A caliper's sliding jaw must be drawn against the lower edge of its beam without play, and must lock without marking the beam. One springy piece between the beam's top edge and the slider's top wall does both. Datum: the slider's middle, and the beam's top edge.

1. The gap is 0.6 mm high, 4.53 mm wide and 81 mm long.
2. The top wall has a recess at each end, 1 mm deep lengthwise, 4.25 mm wide and open upwards, with a 1 mm radius at its lower corner. The piece must travel with the slider.
3. A thumb screw presses down at the middle with up to 125 N. Set screws back the piece 25.7 mm to either side. Under all three it must already lie on the beam.
4. Spring force: about 10 N, so that the slider still moves by hand.
5. It slides on hardened steel in oil and coolant.
6. Quantity: 2,000 a year.

I use spring-temper phosphor bronze, which slides well on hardened steel, resists coolant and is soft enough not to mark the beam. The strip is 0.3 × 4 mm, bought slit to width on a coil, then cut off and formed on a multi-slide.

Three waves fill the 0.6 mm gap. Their troughs fall at the middle and 25.7 mm to either side, exactly under the three screws, so a screw presses solid metal onto the beam instead of first flattening a wave. Two crests and the sloping ends push up on the top wall.

Each wave is formed 4° further than it sits, which I estimate gives 11 N; that is to be tested. The bends have a 10 mm inside radius.

Both ends turn up into 3 mm hooks with a 1 mm inside radius. They stand in the wall's recesses with 0.25 mm of play, so the slider carries the strip along while its waves can still flatten. They also stay 0.45 mm inside the slider's ends.

CAD program (CadQuery, mm):

```python
"""Slider gib, drawn as it sits in the slider.

x = 0 is the slider's middle; y = 0 is the beam's lower edge, 22 mm below its top edge.
"""

import math

import cadquery as cq

BEAM_W = 22
HOOK_RECESS = 1
SLIDER_L = 81
GIB_T, GIB_W, WAVE_R = 0.3, 4, 10
HOOK_R, HOOK_H, HOOK_PLAY = 1, 3, 0.25
SLIDER_WAVES = 3
TIP_Y = BEAM_W + GIB_T
SLIDER_ROOF = TIP_Y + 0.3  # underside of the top wall


def gib_path(length, roof, waves):
    """Corners of a gib's middle line: a hook, troughs on the beam and crests under the top wall, a hook."""
    seat = length / 2 - HOOK_RECESS - HOOK_R  # the end slopes bear where the top wall's flat ends
    half = seat + HOOK_R + HOOK_PLAY + GIB_T / 2
    crest, trough = roof - GIB_T / 2, BEAM_W + GIB_T / 2
    end = crest + (crest - trough) * (half - seat) * waves / seat
    wave = [(seat * (i / waves - 1), trough if i % 2 else crest) for i in range(1, 2 * waves)]
    return [(-half, end + HOOK_H), (-half, end), *wave, (half, end), (half, end + HOOK_H)]


def gib_radii(waves):
    return [HOOK_R, *[WAVE_R] * (2 * waves - 1), HOOK_R]


def rounded_path(corners, radii):
    """Line through the corners, each inner one rounded to its radius."""
    points = [cq.Vector(*c) for c in corners]
    path = cq.Workplane("XY").moveTo(*corners[0])
    for before, corner, after, r in zip(points, points[1:], points[2:], radii):
        back = (before - corner).normalized()
        ahead = (after - corner).normalized()
        setback = r / math.tan(back.getAngle(ahead) / 2)
        start = corner + back * setback
        end = corner + ahead * setback
        path = path.lineTo(start.x, start.y).tangentArcPoint((end.x, end.y), relative=False)
    return path.lineTo(*corners[-1]).wire()


length = SLIDER_L
roof = SLIDER_ROOF
waves = SLIDER_WAVES

corners = gib_path(length, roof, waves)
middle = rounded_path(corners, [r + GIB_T / 2 for r in gib_radii(waves)])

result = (
    cq.Workplane("XZ", origin=(*corners[0], 0))
    .rect(GIB_T, GIB_W)
    .sweep(middle)
)
```
